- Job: the seat on which one end of a linear slide's beam is screwed down. Two seats carry the slide.
- Datum: the beam's front lower edge, at the middle of the seat. The beam is 76 mm deep front to back. Its underside has four M8 threads, 108 mm apart along the beam and 40 mm apart across it, centred 38 mm behind the datum.
- Below stand two upright plates, 6.35 mm thick and 50 mm apart between centres. Their top edges run from 6 to 368 mm behind the datum and carry this piece. They cantilever forward from a frame sill.
- A door's inner side is 389 mm behind the datum.
- Load: 500 N down, and 500 N along the beam acting 75 mm above the seat.
- Quantity: 80 a year.

The screws sit outside the two uprights, so the seat has to carry load on short wings. A flat S235 plate 7.94 mm thick does this, laser cut and welded along both uprights.

It is 140 mm wide, which leaves 16 mm from each screw centre to the edge. Half the weight plus the tipping force (500 × 75/108 = 347 N) puts about 600 N on one wing, 26 mm from the upright's face. Over the beam's 76 mm depth that is 19 MPa.

The plate runs back 375 mm, past the ends of both uprights. Over that length it is the top flange of the cantilever and ties the uprights together. It stays 14 mm clear of the door.

Four 9 mm holes take M8 screws from below, beside the uprights. The corners have a 6 mm radius, and the bracket is powder coated after welding.

The model, in build123d:

```python
"""Bracket top. The origin lies on the underside, midway between the four screws: 38 mm behind the beam's front lower edge and 7.94 mm below it. x runs along the beam, y to the back and z up."""

import math
from collections import defaultdict, namedtuple
from build123d import *

RIGHT, LEFT, BACK, FRONT, UP, DOWN = (Vector(v) for v in ((1, 0, 0), (-1, 0, 0), (0, 1, 0), (0, -1, 0), (0, 0, 1), (0, 0, -1)))
BOTH = (-1, 1)
CUT = Mode.SUBTRACT
SLAB = 7.94
CLEARANCE = {3: 3.4, 4: 4.5, 5: 5.5, 6: 6.6, 8: 9, 10: 11}
DEPTH = 1120
BRACKET_WIDTH = 140
BRACKET_SCREWS = (108, 40)
GIRDER_Y = 745
GIRDER_DEPTH = 76
POINT = math.tan(math.radians(31))  # slope of a 118 degree drill point
Drilling = namedtuple("Drilling", "at along d depth end thread pitch sink", defaults=(0, 0, 0))  # end: through, point or flat


def corners(width, height, x=0, y=0):
    return [(x + i * width / 2, y + j * height / 2) for i in BOTH for j in BOTH]


def level(points, z):
    return [(x, y, z) for x, y in points]


def bores(d, points, along, depth, end="through"):
    return [Drilling(Vector(p), along, d, depth, end) for p in points]


def clear(m, points, along, depth):
    return bores(CLEARANCE[m], points, along, depth)


def core(hole):
    """The stock drill that goes ahead of the tap."""
    d = hole.d - hole.pitch
    return hole.d if not hole.pitch else round(d + 0.001, 1) if d <= 13 else round(2 * d) / 2


def on(point, z_dir=UP, x_dir=None):
    return Location(Plane(origin=point, x_dir=x_dir, z_dir=z_dir))


def outline(points, plane=Plane.XY):
    """A sketch through corners (x, y) or (x, y, radius)."""
    with BuildSketch(plane) as sketch:
        Polygon(*[p[:2] for p in points], align=None)
        for x, y, *radius in points:
            if radius:
                fillet(sketch.vertices().sort_by_distance((x, y, 0))[0], radius[0])
    return sketch.sketch


def turn(profile):
    """Revolves corners (diameter, z) about Z."""
    revolve(outline([(d / 2, *rest) for d, *rest in profile], Plane.XZ), Axis.Z)


def pad(width, depth, z0, z1, at=((0, 0),), r=0, mode=Mode.ADD):
    with BuildSketch(Plane.XY.offset(z0)) as sketch:
        with Locations(*at):
            RectangleRounded(width, depth, r) if r else Rectangle(width, depth)
    extrude(sketch.sketch, z1 - z0, mode=mode)


def boss(d, z0, z1, at=((0, 0),), mode=Mode.ADD):
    with Locations(*level(at, (z0 + z1) / 2)):
        Cylinder(d / 2, abs(z1 - z0), mode=mode)


def drill(holes):
    alike = defaultdict(list)
    for hole in holes:
        alike[hole[2:]].append(hole)
    for same in alike.values():
        add_at(drill_shape(same[0]), [on(h.at, h.along) for h in same], CUT)


def drill_shape(hole):
    with BuildPart() as shape:
        if hole.sink:
            turn([(0, 0), (hole.d + 2 * hole.sink, 0), (hole.d, hole.sink), (hole.d, hole.depth), (0, hole.depth)])
        elif hole.end == "through":
            boss(hole.d, 0, hole.depth)
        else:
            thread = [(hole.d, hole.thread), (core(hole), hole.thread)] if hole.thread else []
            turn([(0, 0), (hole.d, 0), *thread, (core(hole), hole.depth), (0, hole.depth + (hole.end == "point") * core(hole) / 2 * POINT)])
    return shape.part


def add_at(shape, places, mode=Mode.ADD):
    with Locations(*places):
        add(shape, mode=mode)


with BuildPart() as part:
    pad(BRACKET_WIDTH, DEPTH - GIRDER_Y, 0, SLAB, [(0, (DEPTH - GIRDER_Y - GIRDER_DEPTH) / 2)], r=6)
    drill(clear(8, level(corners(*BRACKET_SCREWS), SLAB), DOWN, SLAB))

result = part.part
```
